A clip's gate is shut by a coil spring hidden in its own bore. Something has to carry the spring's force from the bore to the clip's body, beside the hinge, so that it turns the gate.

Origin at the hinge, x along the shut gate, which opens 46 degrees towards +y:
- The body offers a round-bottomed notch, 0.8 mm in radius, centred at (0.7, 2.5).
- The gate's bore is 3.6 mm wide, centred on the gate's axis, and ends at x = 19.
- Up to x = 4.3 the gate is a fork over the body. Its slot is 2.2 mm wide and lies in the plane of the swing, and the piece reaches the notch through it.
- The spring is 3.3 mm outside, of 0.6 mm wire. It pushes towards the hinge with 11 N shut and 21 N open, and needs the bore from x = 7 onwards when the gate is shut.
- The piece tilts and slides as the gate swings. Both ends are greased once, at assembly.
- It is dropped in by hand.
- 100,000 a year, for outdoor use.

The piece works as a strut that rocks at both ends, so both ends are round. Its nose has a radius of 0.75 mm and sits in the 0.8 mm notch. Its head is a dome of 1.7 mm radius that slides along the bore and centres the spring's end coil, whatever the tilt.

The two centres are 5.5 mm apart. With the gate shut, the strut then leans 27 degrees and its line of force passes 2.5 mm from the hinge: 11 N / cos 27° x 2.5 mm gives about 31 N mm to hold the gate shut. With the gate open it still leans 13 degrees, so it keeps pushing the right way.

The shank is 1.5 mm thick and the head 3.3 mm, a shape that two cold-heading blows make from C10C wire. Nickel plating protects it.

The part in CadQuery (millimetres):

```python
"""Pusher. The centre of its round nose is the origin; the spring's end coil sits on its domed head."""

from math import sqrt
import cadquery as cq

PUSHER_D, PUSHER_L, DOME_R, DOME_H = 1.5, 5.5, 1.7, 1.3  # a strut, between the centres of its nose and its domed head

r, under = PUSHER_D / 2, PUSHER_L + DOME_R - DOME_H
c45 = sqrt(0.5)

result = (
    cq.Workplane("XZ")
    .moveTo(0, -r)
    .threePointArc((r * c45, -r * c45), (r, 0))
    .lineTo(r, under)
    .lineTo(sqrt(DOME_H * (2 * DOME_R - DOME_H)), under)
    .threePointArc((DOME_R * c45, PUSHER_L + DOME_R * c45), (0, under + DOME_H))
    .close()
    .revolve(360, (0, 0, 0), (0, 1, 0))
)
```
